- Stands between a robot's deck and the first joint of its six-axis arm.
- Datum: the joint's mating face, z up, on the joint's axis; mm.
- Joint: a plug 99.96 across enters from above, with sixteen radial M4 threads at z = 4.5, evenly spaced from 11.25°. Below it a boss 39 across reaches z = −4. A 4 mm dowel at radius 46 (180°) clocks it in a slot. A rubber band 10.5 high covers the screw heads.
- Deck: seat at z = −50. M8 threads on a 146 circle at 45°, 135°, 225° and 315° start 5 below the seat and are 12 deep. Two 6 mm pins stand on the same circle at 0° and 180°. Cable opening 50 across.
- Three 3.2 mm leads pass up the middle.
- Peak load: 204 N m, tilting or twisting.
- 50 a year, indoors.

The joint wants a precise cup on top, the deck a broad flange below, and both are round. So the foot is turned from 6061-T6 and then drilled and reamed in a jig. A casting would need a pattern and then much the same turning.

The flange is 168 mm across and 22 mm thick. The worst-placed M8 screw pulls 204 / (2 × 0.073) = 1,400 N, which is light for its size. Heads sit in counterbores 8.5 mm deep, and the neck stays clear of them.

The cup is 100 mm in bore and 10.5 mm deep, with a 5 mm wall that takes the countersinks. Twisting puts 204 / (16 × 0.05) = 255 N on each M4 screw. Tilting is the harder case: the worst-placed screw takes 204 / (8 × 0.05) = 510 N across its shank, or 58 MPa on 8.8 mm², which is still light. The shoulder outside the cup stands 1 mm back to clear the countersinks.

Below the 12 mm floor the foot is hollow, 84 mm across, which saves weight. The leads pass a 32 mm hole in the floor. A set screw from the side locks the dowel.

CAD program (build123d, mm):

```python
"""Arm foot. Its port face lies at z = 0."""

import math
from types import SimpleNamespace as Size
from build123d import *

PITCH = {2: 0.4, 2.5: 0.45, 3: 0.5, 4: 0.7, 5: 0.8, 6: 1.0, 8: 1.25, 12: 1.75}
CORE = {2: 1.6, 2.5: 2.05, 3: 2.5, 4: 3.3, 5: 4.2, 6: 5.0, 8: 6.8, 12: 10.2}
CLEAR = {2: 2.4, 2.5: 2.9, 3: 3.4, 4: 4.5, 5: 5.5, 6: 6.6, 8: 9.0}
COUNTERBORE = {3: 6.0, 4: 7.5, 5: 9.5, 6: 11.0, 8: 14.0}
SUNK = 2.24
LEAD = 0.4  # lead-in chamfer
BALL_BEARINGS = {"688": (8, 16, 5, 10.6), "6802": (15, 24, 5, 17.9), "6804": (20, 32, 7, 23.8), "6805": (25, 37, 7, 28.8)}  # bore, outside, width, inner ring
SHOULDER_H = 122
MKDS, PT, MPT = (5.08, 11.2, 6.5), (3.5, 7.6, 3), (2.54, 6.2, 3)
LARGE = Size(
    name="Large", barrel=116, wall=4, start=11, rim=117, top=146, blend=8,
    port=110, face=68.5, mid=72, face_wall=11, pocket=6, pocket_r=41, ribs=10, rib=3.5, corner=3.5, way=20,
    boss=40, boss_h=4, cup=100, bolts=16, bolt=4, bolt_length=12, pin_r=46,
    gear=25, screw=4, spline_screws=16, brim_screws=12, ring=85, ring_z=9, ring_h=10, ring_pilot=68, ring_circle=77, ring_screw=25, flex=63, flex_wall=0.8,
    race=88, bearing=110, bearing_z=21, bearing_circle=102, bearing_screw=40, brim_z=43, brim_h=4,
    case_flange=5, case=91, case_end=95.5, shelf=92, shelf_h=9, shelf_bored=True, seal=(30, 42, 6),
    stator=85, stator_z=59, stack=23, air=57, ball="6805", ball_z=3.5, wave_seat=28, wave_end=24, key=(3, 10), star_seat=24, flat=11.2, hollow=20.5,
    plate=91, plate_h=1.5, plate_pilot=8, plate_screw=8, radial_screws=True, star=23.5, tube=19, tube_wall=1, magnet=30, posts=38, board=98, upper_post=20,
    friction=33, brake_spring=(24.5, 31, 0.45, 4), bearing_spring=(33.5, 37, 0.3, 4), lead_hole=6.5, lead_r=35, phase=2, lead=3.2, lead_lean=5,
    terminals={"tube power": (MKDS, 36, 148, 328), "port power": (MKDS, 39, 323, 53), "motor": (PT, 39, 35, 302), "wrist power": (PT, 36, 92, 272)},  # only the elbow uses the last
    rated=120, peak=204, speed=150)  # 1.6 N m through the gear at 75%; the gear bears 140 on average and 204 at peak
SMALL = Size(
    name="Small", barrel=78, wall=3.5, start=8, rim=84, top=110, blend=5,
    port=74, face=49.5, mid=53, face_wall=9, pocket=4, pocket_r=25, ribs=8, rib=3, corner=2.5, way=14,
    boss=26, boss_h=3, cup=66, bolts=8, bolt=3, bolt_length=10, pin_r=29,
    gear=14, screw=3, spline_screws=8, brim_screws=8, ring=50, ring_z=7, ring_h=6, ring_pilot=38, ring_circle=44, ring_screw=16, flex=36, flex_wall=0.5,
    race=54, bearing=70, bearing_z=14.5, bearing_circle=64, bearing_screw=30, brim_z=29.5, brim_h=2.5,
    case_flange=4, case=50, case_end=62, shelf=57, shelf_h=8, shelf_bored=False, seal=(18, 26, 4),
    stator=38, stator_z=44, stack=12, air=25, ball="6802", ball_z=3, wave_seat=16.5, wave_end=18, key=(2, 6), star_seat=14, flat=6.4, hollow=11,
    plate=56, plate_h=7, plate_pilot=1.5, plate_screw=12, radial_screws=False, star=12.5, tube=10, tube_wall=0.5, magnet=16, posts=24, board=64, upper_post=12,
    friction=20, brake_spring=(14.5, 18.5, 0.3, 3), bearing_spring=(21.5, 24, 0.2, 3), lead_hole=4, lead_r=15.3, phase=1.2, lead=2, lead_lean=0,
    terminals={"tube power": (PT, 25, 148, 328), "port power": (PT, 25.5, 324, 52), "motor": (MPT, 25, 37, 303)},
    rated=13, peak=36, speed=180)  # 0.23 N m through the gear at 60%; the gear bears 14 on average and 36 at peak
PIN = 4
PIN_DEPTH = 7
PIN_LOCK_Z = -3.5
SINK_ROOM = 1  # a shoulder round a cup stands back for the countersink
BEARING_LIP = 1
LOWER_POST = 23
BOARD_T = 1.6
BRAKE_ANGLE = 120
READER_ANGLE = 240
for j in (LARGE, SMALL):
    j.cup_h, j.bolt_z = j.start - 0.5, j.ring_z / 2
    j.case_z = j.brim_z + j.brim_h
    j.shelf_z = j.case_z + j.case_flange
    j.plate_top, j.plate_t = j.case_end + j.plate_h, j.plate_h + j.plate_pilot
    j.rear_z = j.plate_top - BEARING_LIP - BALL_BEARINGS[j.ball][2]
    j.plate_circle = (j.case + j.stator) / 2
    j.board_z = j.plate_top + LOWER_POST
    j.cap_seat = j.board_z + BOARD_T + j.upper_post
    j.brake_r, j.reader_r = j.star + 9, j.star + 6
    edge = j.board / 2 - 6.5  # the driver board's signal sockets (radius, angle), all on its top
    j.sockets = {"tube bus": (edge, 210), "port bus": (edge, 270), "brake": (edge - 1, BRAKE_ANGLE), "encoder": (edge - 1, READER_ANGLE)}
FOOT_D, FOOT_FLANGE, FOOT_CIRCLE, FOOT_H = 168, 22, 146, SHOULDER_H - LARGE.mid


def polar(radius, angle, *z):
    return (radius * math.cos(math.radians(angle)), radius * math.sin(math.radians(angle)), *z)


def ring_of(circle, count, z, first=0):
    """Points on a bolt circle."""
    return [polar(circle / 2, first + 360 * k / count, z) for k in range(count)]


def outline(points, plane=Plane.XY):
    """A flat face through points (u, v) or (u, v, corner radius)."""
    with BuildSketch() as sketch:
        turning = sum(a[0] * b[1] - a[1] * b[0] for a, b in zip(points, [*points[1:], points[0]]))
        Polygon(*[p[:2] for p in (points if turning > 0 else points[::-1])], align=None)
        for u, v, *radius in points:
            if radius and radius[0]:
                fillet(sketch.vertices().sort_by_distance((u, v, 0))[0], radius[0])
    return plane * sketch.sketch


def turned(points, mode=Mode.ADD):
    """Revolves the outline (radius, z) about Z."""
    revolve(outline(points, Plane.XZ), Axis.Z, mode=mode)


def drill(points, along, d, depth, thread=0, sink=0, bore=None, ream=False):
    """Holes from points, along a direction. thread: how deep d is tapped; sink: a countersink's diameter; bore: a counterbore's (diameter, depth)."""
    r = d / 2
    wall = [(bore[0] / 2, 0), (bore[0] / 2, bore[1]), (r, bore[1])] if bore else [(sink / 2, 0), (r, sink / 2 - r)] if sink else [(r, 0)]
    wall += [(r, thread), (CORE[d] / 2, thread), (CORE[d] / 2, depth)] if 0 < thread < depth else [(r, depth)]
    bit = Solid.revolve(outline([(0, 0), *wall, (0, depth)], Plane.XZ).face(), 360, Axis.Z)
    add([Plane(p, z_dir=along).location * bit for p in points], mode=Mode.SUBTRACT)


def tap(points, along, d, depth, through=False):
    """Tapped holes; a blind one is drilled three pitches deeper than its thread."""
    drill(points, along, d, depth if through else depth + 3 * PITCH[d], thread=depth)


DOWN = (0, 0, -1)


def bolt_ring(j, diameter):
    """Where each screw of a coupling passes a diameter, and the way it points."""
    angles = [(k + 0.5) * 360 / j.bolts for k in range(j.bolts)]
    return [(polar(diameter / 2, angle, j.bolt_z), polar(-1, angle, 0)) for angle in angles]


def cup_outline(j):
    """Outline (radius, z) of a port, from its rim down to the recess for the flange's boss."""
    r = j.cup / 2
    return [(r + LEAD, j.cup_h), (r, j.cup_h - LEAD), (r, 0), (j.boss / 2, 0)]


def port_holes(j, plane, outside, pin_hole=PIN_DEPTH + 0.5):
    """Seats of the screws' heads, the dowel's hole, and the thread for the set screw that locks the dowel, from a radius outside."""
    for at, along in bolt_ring(j, j.port):
        drill([plane.from_local_coords(at)], plane.from_local_coords(along) - plane.origin, CLEAR[j.bolt], (j.port - j.cup) / 2 + 0.2, sink=j.bolt * SUNK)
    drill([plane.from_local_coords((-j.pin_r, 0, 0))], -plane.z_dir, PIN, pin_hole, ream=True)
    tap([plane.from_local_coords((-outside, 0, PIN_LOCK_Z))], plane.x_dir, 4, outside - j.pin_r)


def foot_bolts(z):
    return ring_of(FOOT_CIRCLE, 4, z, 45)


def foot_pins(z):
    return ring_of(FOOT_CIRCLE, 2, z)


j, r, deck, depth = LARGE, FOOT_D / 2, FOOT_FLANGE - FOOT_H, LARGE.boss_h + 0.5
with BuildPart() as foot:
    turned([(42, -FOOT_H), (r - 1, -FOOT_H), (r, 1 - FOOT_H), (r, deck - 3), (r - 3, deck), (64, deck), (60, deck + 4), (58, -2), (57, -SINK_ROOM),
            (j.port / 2, -SINK_ROOM), (j.port / 2, j.cup_h), *cup_outline(j), (j.boss / 2, -depth), (16, -depth), (16, -12), (42, -12)])
    port_holes(j, Plane.XY, 58.5)
    drill(foot_bolts(deck), DOWN, CLEAR[8], FOOT_FLANGE, bore=(COUNTERBORE[8], 8.5))
    drill(foot_pins(deck), DOWN, 6, FOOT_FLANGE, ream=True)

result = foot.part
```
